- Closes each end of a linear axis and stops its carriage; two per axis, 1,000 a year.
- Datum: axis centreline, machine bed at z = 0, profile's end face.
- The profile offers M6 threads at y ±13, z 13.5, and presses in 4 mm dowels at y ±25.5, z 5, standing 5 mm proud.
- Two rubber-like buffers, 6.5 mm across at the tip, strike at y ±35, z 35.5, with 1,500 N together, pushing the plate off the profile.
- An optional shock absorber, M14 × 1.5, sits at y 0, z 48.
- Tooling may overhang at z = 69.
- Available: y ±52 and 18 mm along the axis. Nothing may stand proud of the outer face.

The blow lands 22 mm above the screws and tries to tip the plate about its lower edge. Each M6 then pulls with 1,500 × 35.5 / 13.5 / 2 = 2.0 kN.

A 12 mm plate of 6061-T6 takes this easily: across the screw seats, 1,500 × 22 / (70 × 12² / 6) = 20 MPa. The same thickness gives the absorber 11 mm of full thread between its two 0.5 mm bevels. The plate is milled from two sides.

It measures 92 × 63 mm, which backs both buffers fully and stays 6 mm under the tooling. The upper corners are cut off by 7 × 10 mm.

Counterbores 7 mm deep sink the 6 mm screw heads. One dowel hole is round and fixes the position; the other is lengthened by 0.8 mm sideways and only stops rotation, so the two hole spacings need not match exactly.

The part in build123d (millimetres):

```python
"""End plate. The inner face lies at x = 0."""

from build123d import *

CLEAR = {2: 2.4, 3: 3.4, 4: 4.5, 5: 5.5, 6: 6.6}
LEAD_IN = 0.3
PORT_Y, PORT_Z = 13, 13.5
DOWEL_D = 4
DOWEL_Z = 5
DOWEL_HOLE = 6
DOWEL_PLAY = 0.03
DOWEL_SLOT = 0.8  # one dowel of each pair only clocks its plate
RAIL_SCREW_Y = 25.5
PLATE_T, PLATE_W, PLATE_H = 12, 92, 63
PLATE_CUT_W, PLATE_CUT_H = 7, 10
ABSORBER_D = 14
ABSORBER_Z = 48
PLATE_BORE, PLATE_BORE_DEPTH, PLATE_BEVEL = 11, 7, 0.5
BELOW = (Align.CENTER, Align.CENTER, Align.MAX)


def bore(d, depth, lead_in=0.0):
    Cylinder(d / 2, depth, align=BELOW, mode=Mode.SUBTRACT)
    if lead_in:
        Cone(d / 2, d / 2 + lead_in, lead_in, align=BELOW, mode=Mode.SUBTRACT)


def end_face(x, way):
    return Plane(origin=(x, 0, 0), x_dir=(0, way, 0), z_dir=(way, 0, 0))


def both_sides(half):
    return half + [(-y, z) for y, z in reversed(half)]


PLATE_OUTLINE = both_sides([(PLATE_W / 2, 0), (PLATE_W / 2, PLATE_H - PLATE_CUT_H), (PLATE_W / 2 - PLATE_CUT_W, PLATE_H)])

with BuildPart() as plate:
    with BuildSketch(Plane.YZ):
        Polygon(*PLATE_OUTLINE, align=None)
    extrude(amount=PLATE_T)
    with Locations(end_face(PLATE_T, 1), end_face(0, -1)), Locations((0, ABSORBER_Z)):
        bore(ABSORBER_D, PLATE_T, PLATE_BEVEL)
    with Locations(end_face(PLATE_T, 1)), Locations((-PORT_Y, PORT_Z), (PORT_Y, PORT_Z)):
        bore(PLATE_BORE, PLATE_BORE_DEPTH, PLATE_BEVEL)
        bore(CLEAR[6], PLATE_T)
    with Locations(end_face(0, -1)), Locations((-RAIL_SCREW_Y, DOWEL_Z), (RAIL_SCREW_Y, DOWEL_Z)):
        bore(DOWEL_D + DOWEL_PLAY, DOWEL_HOLE, LEAD_IN)
    with BuildSketch(end_face(0, -1)), Locations((RAIL_SCREW_Y, DOWEL_Z)):
        SlotCenterToCenter(DOWEL_SLOT, DOWEL_D + DOWEL_PLAY)
    extrude(amount=-DOWEL_HOLE, mode=Mode.SUBTRACT)

result = plate.part
```
